Each wing of a survey drone holds a satellite receiver under a hatch, so 100 holders are needed a year. The receiver is a disc, 48 mm across, 15 mm high and 45 g, and must lie level with a free view upward through the plastic hatch. Foam tape holds it down. The only structure nearby is a carbon tube, 50 mm long in section and 30 mm high, that runs across the aircraft. Behind it there is room 55 mm aft and 80 mm wide, down to 31 mm below the tube's top. Above, the hatch's ribs bound it: their undersides fall from 7 mm above the tube's top at its rear face to about level with it 49 mm aft.

The hatch also needs its two M3 screws held: they come down 54 mm apart, 27.6 mm ahead of the tube's rear face, and the hatch's seats lie 8 mm above the tube's top. Suction pulls each with less than 10 N. A hard landing gives the receiver an estimated 20 g.

One piece can do both jobs if it hangs on the tube. It combines a shelf, two saddles and two posts at different levels, which suits nylon powder printing: no tool and no supports. PA12 doesn't screen the satellite signal.

Two saddles, 9 mm wide and 2 mm thick, lie over the tube and run down its rear face; they are bonded there, so the tube needs no holes. Each carries a 9 mm post with a 4 mm hole for a heat-set M3 insert, level with the hatch's seat.

The shelf is 63 mm wide, 48 mm deep and 3 mm thick. It lies 23 mm below the tube's top, so the receiver stays clear of the hatch.

At 20 g the receiver pulls with 9 N, 26 mm behind the tube. The 2 mm uprights alone would see about 20 MPa, so a gusset beside each end of the receiver, 18 mm deep at the shelf, takes the bending.

CAD program (CadQuery, mm):

```python
"""Receiver holder. A shelf for a satellite receiver, hung on the tube by two saddles with the posts that the hatch screws to.
x = 0 is the holder's middle, y runs aft and z up; the tube's rear face lies at y = 2.6 and its top at z = 391."""

import cadquery as cq

FIT = 0.1  # play of a bonded slot or socket, each side
FRAME_Y = -47.5
TUBE = (1000, 50, 30)
TUBE_Z = 376
TUBE_Y, TUBE_TOP = FRAME_Y + FIT + TUBE[1] / 2, TUBE_Z + TUBE[2] / 2
HOLDER_X, HOLDER_Z, HOLDER_TOP, RECEIVER_Y = 196, 368, 399, 29
WING_HATCH_SCREWS = [(HOLDER_X + x, -25) for x in (-27, 27)]

back, top, post, wall = TUBE_Y + TUBE[1] / 2 + FIT, TUBE_TOP + FIT, 9, 2
half = WING_HATCH_SCREWS[1][0] - HOLDER_X + post / 2

# shelf with its back wall
holder = (
    cq.Workplane("YZ")
    .polyline([
        (back, HOLDER_Z - 3),
        (RECEIVER_Y + 22, HOLDER_Z - 3),
        (RECEIVER_Y + 22, HOLDER_Z),
        (back + wall, HOLDER_Z),
        (back + wall, HOLDER_Z + 10),
        (back, HOLDER_Z + 10),
    ])
    .close()
    .extrude(half, both=True)
)

for x, y in WING_HATCH_SCREWS:
    x -= HOLDER_X
    side = cq.Workplane("YZ", origin=(x, 0, 0))
    saddle = (
        side.polyline([
            (y, top),
            (back, top),
            (back, HOLDER_Z),
            (back + wall, HOLDER_Z),
            (back + wall, top + wall),
            (y, top + wall),
        ])
        .close()
        .extrude(post / 2, both=True)
    )
    gusset = (
        side.polyline([(back, HOLDER_Z), (back + 18, HOLDER_Z), (back + wall, top), (back, top)])
        .close()
        .extrude(wall / 2, both=True)
    )
    foot = cq.Workplane("XY", origin=(x, y, top))
    peg = foot.circle(post / 2).extrude(HOLDER_TOP - top)
    bore = foot.circle(4 / 2).extrude(HOLDER_TOP - top)
    holder = holder.union(saddle).union(gusset).union(peg).cut(bore)

result = holder
```
